We need 1,500 pipes a year that drain condensed refrigerant, at up to 38 bar and roughly 48 °C, from the upper circuit of a chiller's condenser down to a collecting tee. Positions are in mm, x rearward from the cabinet's front edge, y to the left of its centre plane and z above the floor: the circuit ends in a belled copper tube, 9.6 in bore and 6 deep, that opens to the left at (12, 199, 287.9), and the tee's socket, 9.6 in bore and 8 deep, opens upward at (165, 224, 133). On the way, the coil's return bends stand out to y 217.5, and the front frame's inner faces are at y 239.3 and x 1.5.

The liquid should run out of the coil by itself, so after its short level start the pipe falls all the way to the tee. I take it there in one slanting run, about 42° below level, which is also shorter than a level leg followed by an upright one.

It is a single 9.52 copper tube with two bends of 16 radius: one of about 91° beside the coil, and one of 48° above the tee. The last 20 are straight and upright, of which 8 sit in the socket, so the tube enters squarely and the braze gap stays even.

The slanting run starts at y 227 and drifts to y 224, where the tee is. It still clears the return bends by about 3.

The wall is 0.75, and 38 bar gives 3.8 × 8.02 / (2 × 0.75) = 20 MPa, which annealed copper bears.

CAD program (CadQuery, mm):

```python
"""Upper outlet leg."""

import math
import cadquery as cq

UP = (0, 0, 1)
TUBE_D = 9.52
TUBE_WALL = 0.75
TUBE_PITCH = 25.4
ROW_PITCH = TUBE_PITCH * math.cos(math.radians(30))
COIL_X = 4
COIL_Z = 91
TUBE_END = 199
BELL_DEPTH = 6
FIN_EDGE = 8
LOW_RUN = 116
TEE_SEAT = 9
DISCHARGE_Y = 227
LIQUID_Y = 224


def piped(points, d, wall, r):
    """A tube along a line of points, with bends of radius r."""
    points = [cq.Vector(*p) for p in points]
    path = cq.Wire.makePolygon(points).fillet(r)
    start = cq.Plane(origin=points[0], normal=points[1] - points[0])
    return cq.Workplane(start).circle(d / 2).circle(d / 2 - wall).sweep(path)


def shifted(point, x=0, y=0, z=0):
    return (point[0] + x, point[1] + y, point[2] + z)


def tube_at(row, k, y=0):
    return (COIL_X + FIN_EDGE + row * ROW_PITCH, y, COIL_Z + (k + 0.75 - row % 2 / 2) * TUBE_PITCH)


UPPER_CIRCUIT = [(4, 15), *[(row, k) for k in range(14, 8, -1) for row in (4, 3)], (4, 8), (4, 7), (3, 8), (2, 8), (1, 8),
                 *[(row, k) for k in range(9, 15) for row in (1, 2)], (3, 15), (2, 15), (1, 15), *[(0, k) for k in range(15, 6, -1)]]


def in_tee(at, way):
    """Where the tube ends that leaves a tee that way."""
    return (cq.Vector(*at) + cq.Vector(*way) * TEE_SEAT).toTuple()


COIL_OUT = (165, LIQUID_Y, LOW_RUN)


def coil_leg(tube, y, *points):
    return ([tube_at(*tube, TUBE_END - BELL_DEPTH), tube_at(*tube, y), *points], TUBE_D, TUBE_WALL, 16)


UPPER_OUTLET = coil_leg(UPPER_CIRCUIT[-1], DISCHARGE_Y, shifted(COIL_OUT, z=36), in_tee(COIL_OUT, UP))

result = piped(*UPPER_OUTLET)
```
